Upper half of a toy car's spider leg. With a lower arm it forms a loop round a sprung wheel drive. It should feel like metal and look like a skeleton. Datum: the car's middle at axle height, x forward, y left, z up.

- Root: pocket in the body, 14 × 10.4 mm, centred at (36, 17), from z 18.5 down to 13.2; screw at (33.3, 17).
- Post: top at (69.2, 34.5, z 25.2), with a cup 8.3 mm across and 0.6 mm deep; screw from above.
- Spring: at (99, 57.5), 11 mm outside, 9.4 mm inside, top at z 39.8.
- Drive: swings about a crosswise axis at (x 9.5, z 10); its housing, x 70 to 123 and z ±18.8 at rest, needs room. Rises 4.5 mm at the spring and must stop there, its shoulder then at z 26.8, with 70 N. A blade, tip at z 32.3 at rest, must be guided sideways. Across the car it is 4.4 mm thick at its root and 3.9 mm near its tip; along the car it spans x 95.1 to 102.5 at its root and 96.2 to 101.1 near its tip.
- Lower arm: bosses meet at (130, 62.3, z 3), end walls at z 0; screw from below.
- Wheel: starts at y 78. Height limit z 60.
- 200,000 a year, left hand.

Metal feel and a curved, open shape at this volume point to die-cast zinc, painted. Zinc fills thin walls, so the arm is a channel 13.8 mm wide across the car, or 10.9 mm square to its slanting middle, with sides of about 1.5 to 2 mm and a 1.4 mm skin, about 1 mm in the sunk panels. That keeps weight down and lets the casting draw straight out.

The arm climbs from the body to a peak at z 51.4 over the spring, then drops to the lower arm. The height gives the spring its 21 mm and the blade its room.

The joints to the post, the spring and the lower arm are bosses that hang from the skin inside the channel. The spring's boss does three jobs. Its shoulder seats the coil, its 8.8 mm peg centres it, and the peg's end at z 26.8 is the stop. A slot through the peg guides the blade with about 0.5 mm of play at rest and 0.3 mm at the top of its travel, as both taper, and its mouth is bevelled to lead the blade in.

At the root a tenon fills the body's pocket and takes the sideways loads, so its screw only has to hold it down. Sunk panels and raised wedges give the skeleton look.

CAD program (CadQuery, mm):

```python
"""Upper arm LH."""

import math
import cadquery as cq

DRAFT = 1
ZINC_DRAFT = 1.8
PILOT_D = 2.1
CLEAR_D = 2.9
HEAD_D = 5.4
BOSS_D = 5.4
TUB_Z = 18.5
ARM_PLAN = [(25, 14), (52.5, 21), (70.4, 35), (98.5, 56.5), (137, 63.6)]  # centre line, x and y
ARM_W, ARM_WALL, ARM_SKIN = 13.8, 1.5, 1.4
UPPER_ARM = [(39.2, 18.5, 19.3), (43.3, 18.5, 24.9), (52.5, 31, 37.6), (55, 33.5, 37.5), (70.4, 33.6, 37), (93.5, 45.8, 49.8), (96.5, 47.1, 51.2), (98.5, 47.2, 51.4), (100.3, 46, 50.6), (102.5, 43.7, 48.7), (132, 13.4, 18.8), (132.5, 0, 18.3), (135.7, 0, 15), (136.2, 0, 1.2)]
FOOT_X, FOOT_W, FOOT_Z, FOOT_T = (29.2, 42.8), 10, 13.2, 3  # the arm's tenon
FOOT_SCREW_AT = (33.3, 17)
END_SCREW_AT, END_JOINT_Z = (130, 62.3), 3
POST_AT = (69.2, 34.5)
POST_BOSS_D = 8
BOOT_PITCH = 2.8
UPPER_BOOT_Z = 12.6
UPPER_BOOT_RIBS = 5
POST_TOP_Z = UPPER_BOOT_Z + (UPPER_BOOT_RIBS - 0.5) * BOOT_PITCH
UPPER_POST_SEAT_Z = 34.2
SPRING_AT = (99, 57.5)
SPRING_D = 11
SPRING_WIRE = 0.8
SPRING_FITTED = 21
SEAT_Z, SEAT_PEG_Z = 18.8, 22.3  # the spring's seat on the drive
BLADE_L, BLADE_PLAY = 10, 0.3  # the drive's two blades run greased in slots of the arms and keep the wheel upright
BLADE_ROOT, BLADE_TIP, BLADE_EDGE = (3.9, 3.5, 2.2), (2.8, 2.1, 1.96), 1  # back, front and half thickness
SHOULDER_BLEND = 0.6
UPPER_SLOT_X = 3.1
INNER_WEDGE = [(73.6, 2.5), (73.6, -2.5), (91, -0.8), (91, 0.8)], [(75.2, 1.4, 1.2), (75.2, -1.4, 1.2), (90, 0, 0.1)]
OUTER_WEDGE = [(104, 3.3), (109, -3.3), (128.8, -0.9), (128.8, 0.9)], [(105.6, 2.1, 1.7), (109.8, -2, 1.7), (127.6, 0, 0.1)]
OUTER_PANEL = [(104.4, 3.6), (109.4, -3.9), (130.3, -2), (130.3, 2)]
BUMP, DROOP = 4.5, 1.5  # travel at the spring, up and down from where the car stands


def lean(height, draft=DRAFT):
    return abs(height) * math.tan(math.radians(draft))


def mirrored(half):
    """A closed outline from its half on one side of the first axis."""
    return [*half, *((u, -v) for u, v in reversed(half))]


def along(rows, x, column=1):
    """The value of a column of rows at x, between the two nearest rows."""
    a, b = next(((a, b) for a, b in zip(rows, rows[1:]) if x <= b[0]), rows[-2:])
    return a[column] + (b[column] - a[column]) * (x - a[0]) / (b[0] - a[0])


def inset(points, by):
    """A polygon with every side moved inward."""
    turn = 1 if sum(a[0] * b[1] - a[1] * b[0] for a, b in zip(points, [*points[1:], points[0]])) > 0 else -1
    moved = []
    for a, b, c in zip([points[-1], *points], points, [*points[1:], points[0]]):
        m, n = (cq.Vector(p[1] - q[1], q[0] - p[0], 0).normalized() * turn for p, q in ((a, b), (b, c)))
        corner = cq.Vector(b[0], b[1], 0) + (m + n) * (by / (1 + m.dot(n)))
        moved.append((corner.x, corner.y))
    return moved


def polyhedron(polygons):
    """A solid from the corners of its flat faces."""
    faces = [cq.Face.makeFromWires(cq.Wire.makePolygon([cq.Vector(*p) for p in polygon], close=True)) for polygon in polygons]
    return cq.Workplane(obj=cq.Solid.makeSolid(cq.Shell.makeShell(faces)))


def faceted(sections):
    """A loft with flat faces through polygons of as many corners."""
    sides = [(a[k - 1], a[k], b[k], b[k - 1]) for a, b in zip(sections, sections[1:]) for k in range(len(a))]
    return polyhedron([sections[0], *sides, sections[-1]])


def hull(corners):
    """The convex body around a few corners."""
    points = [cq.Vector(*p) for p in corners]
    sides = {}
    for i, a in enumerate(points):
        for j, b in enumerate(points[:i]):
            for c in points[:j]:
                normal = (b - a).cross(c - a).normalized()
                heights = [(p - a).dot(normal) for p in points]
                if min(heights) > -1e-6 or max(heights) < 1e-6:
                    sides[tuple(k for k, h in enumerate(heights) if abs(h) < 1e-6)] = normal
    polygons = []
    for side, normal in sides.items():
        ring = [points[k] for k in side]
        middle = sum(ring, cq.Vector(0, 0, 0)) * (1 / len(ring))
        u = ring[0] - middle
        v = normal.cross(u)
        ring.sort(key=lambda p: math.atan2((p - middle).dot(v), (p - middle).dot(u)))
        polygons.append([p.toTuple() for p in ring])
    return polyhedron(polygons)


def boss(at, d, z0, z1, draft=DRAFT):
    """A round boss or hole, d across at z0, that narrows toward z1 by its draft."""
    base, axis, height = cq.Vector(*at, z0), cq.Vector(0, 0, z1 - z0), abs(z1 - z0)
    if draft:
        shape = cq.Solid.makeCone(d / 2, d / 2 - lean(height, draft), height, base, axis)
    else:
        shape = cq.Solid.makeCylinder(d / 2, height, base, axis)
    return cq.Workplane(obj=shape)


def block(x, y, z0, z1, draft=DRAFT):
    """A block over spans of x and y at z0 that narrows toward z1 by its draft."""
    points = [(x[0], y[0]), (x[1], y[0]), (x[1], y[1]), (x[0], y[1])]
    return faceted([[(u, v, z0) for u, v in points], [(u, v, z1) for u, v in inset(points, lean(z1 - z0, draft))]])


def bar(rows, width, edge=0.0, draft=1.5):
    """A drafted bar through rows of x, bottom and top, whose middle follows the arm's plan. Its top edges are chamfered."""
    sections = []
    for x in sorted({r[0] for r in rows} | {p[0] for p in ARM_PLAN if rows[0][0] < p[0] < rows[-1][0]}):
        y, z0, z1 = along(ARM_PLAN, x), along(rows, x), along(rows, x, 2)
        half = width / 2 - lean(z1 - edge - z0, draft)
        side = [(z0, width / 2), (z1 - edge, half), *([(z1, half - edge)] if edge else [])]
        sections.append([(x, y + v, z) for z, v in mirrored(side)])
    return faceted(sections)


def arm_channel(rows):
    """The hollow under an arm, from just beyond its tenon to its far end."""
    xs = [46.2, *(r[0] for r in rows if 47 < r[0] < 134), 134.2]
    slope = lambda x: max(abs(along(rows, x + d, 2) - along(rows, x, 2)) / 0.2 for d in (0.2, -0.2))
    first, last = ((x, along(rows, x) - 1.5, along(rows, x) - 0.5) for x in (xs[0] - 0.4, xs[-1] + 0.6))  # the end walls' draft
    return [first, *((x, along(rows, x) - 1.5, along(rows, x, 2) - ARM_SKIN * math.hypot(1, slope(x))) for x in xs), last]


def arm_panel(rows, x0, x1, width):
    """A shallow round-ended panel in an arm's outer face."""
    a, b = (cq.Vector(x, along(ARM_PLAN, x), along(rows, x, 2)) for x in (x0, x1))
    normal = (b - a).cross(cq.Vector(0, 1, 0))
    plane = cq.Plane((a + b) * 0.5 - cq.Vector(0, 0, 0.4), b - a, normal)
    outline = cq.Workplane(plane).slot2D((b - a).Length, width).val()
    return cq.Workplane(obj=cq.Solid.extrudeLinear(cq.Face.makeFromWires(outline), cq.Vector(0, 0, 1.2)))


def arm_relief(rows, *layers):
    """A faceted body on an arm's outer face, from layers of corners: x, across the arm, and height over the face."""
    return hull([(x, along(ARM_PLAN, x) + v, along(rows, x, 2) + h) for layer in layers for x, v, h in layer])


def level(corners, height):
    return [(x, v, height) for x, v in corners]


def arm(rows):
    """The bare arm: a channel with a tenon at its root."""
    y = FOOT_SCREW_AT[1]
    return (
        bar(rows, ARM_W, 0.5)
        .cut(bar(arm_channel(rows), ARM_W - 2 * ARM_WALL - 0.5, 0.4, draft=3))
        .union(block(FOOT_X, (y - FOOT_W / 2, y + FOOT_W / 2), TUB_Z, FOOT_Z, ZINC_DRAFT))
        .cut(block((FOOT_X[0] - 1, rows[0][0] - 0.05), (y - FOOT_W, y + FOOT_W), TUB_Z, FOOT_Z + FOOT_T, ZINC_DRAFT))
        .cut(boss(FOOT_SCREW_AT, CLEAR_D, TUB_Z, FOOT_Z, 0))
    )


def blade_slot(mouth, front):
    """The slot in which a blade of the drive swings. A wall at its front ties its cheeks together, and its mouth has a lead-in."""
    back, half, edge = -BLADE_ROOT[0] - 0.8, BLADE_ROOT[2] + BLADE_PLAY / 2, BLADE_EDGE + 0.1
    rows = [(0, front), (BLADE_L - BUMP - DROOP, front - 0.3), (BLADE_L + BLADE_PLAY, BLADE_TIP[1] + 0.2)]  # depth and front
    side = lambda x, less: [(back + less, half - less), (x - edge, half - less), (x, half - less - edge)]
    slot = faceted([[(u, v, mouth + depth) for u, v in mirrored(side(x, lean(depth, 1.5)))] for depth, x in rows])
    wide = half + SHOULDER_BLEND
    lead_in = block((back, front - edge + 0.2), (-wide, wide), mouth, mouth + SHOULDER_BLEND + 0.1, 45)
    return slot.union(lead_in).translate((*SPRING_AT, 0))


def under_skin(rows, x, reach):
    """All that lies under the middle of an arm's skin, within reach of x."""
    x0, x1 = x - reach, min(x + reach, rows[-2][0] - 0.5)
    return bar([(u, -10, along(rows, u, 2) - 0.9) for u in (x0, *(r[0] for r in rows if x0 < r[0] < x1), x1)], ARM_W - 0.8, draft=0)


def hanging_boss(rows, at, d, end, rib=0):
    """A boss in an arm's channel, from the skin down to end, where it is d across; a rib may tie it to the end wall."""
    skin = under_skin(rows, at[0], d)
    top = skin.val().BoundingBox().zmax + 1
    body = boss(at, d, end, top, -ZINC_DRAFT)
    if rib:
        body = body.union(block((at[0], at[0] + rib), (at[1] - 1.8, at[1] + 1.8), top, max(end, 0) + 0.5, ZINC_DRAFT))
    return body.intersect(skin)


def upper_arm():
    rows, spring_top = UPPER_ARM, SEAT_Z + SPRING_FITTED
    leg = (
        arm(rows)
        .cut(arm_panel(rows, 54.8, 65, 4.2))
        .cut(arm_panel(rows, 74.6, 92.5, 6.2))
        .cut(arm_relief(rows, level(OUTER_PANEL, -0.45), level(inset(OUTER_PANEL, -0.3), 0.3)))
    )
    for foot, crest in (INNER_WEDGE, OUTER_WEDGE):
        leg = leg.union(arm_relief(rows, level(foot, -0.7), crest))

    # rib in the channel
    rib_xs = (45, *(r[0] for r in rows if 45 < r[0] < 110), 110)
    leg = leg.union(bar([(x, along(rows, x) + 0.1, along(rows, x, 2) - 0.9) for x in rib_xs], 2.2, draft=-3))

    leg = (
        leg.union(hanging_boss(rows, POST_AT, POST_BOSS_D - 0.2, POST_TOP_Z - 0.6))
        .union(hanging_boss(rows, SPRING_AT, SPRING_D - 0.6, spring_top))
        .cut(boss(POST_AT, HEAD_D + 0.2, 40, UPPER_POST_SEAT_Z, 2))
        .cut(boss(POST_AT, CLEAR_D + 0.5, UPPER_POST_SEAT_Z, POST_TOP_Z - 1, 1.5))
    )

    # the spring's seat and guide, whose tip is the bump stop
    leg = (
        leg.union(boss(SPRING_AT, SPRING_D - 2 * SPRING_WIRE - 0.6, spring_top, SEAT_PEG_Z + BUMP))
        .cut(boss(SPRING_AT, 8, 54, spring_top + 1.5, 2))
        .cut(boss(SPRING_AT, 5.8, spring_top + 1.5, spring_top - 0.6, 2))
        .cut(blade_slot(SEAT_PEG_Z + BUMP, UPPER_SLOT_X))
    )

    return (
        leg.union(hanging_boss(rows, END_SCREW_AT, BOSS_D + 0.2, END_JOINT_Z, rib=5))
        .cut(boss(END_SCREW_AT, PILOT_D + 0.3, END_JOINT_Z, END_JOINT_Z + 7.5, 1.5))
    )


result = upper_arm()
```
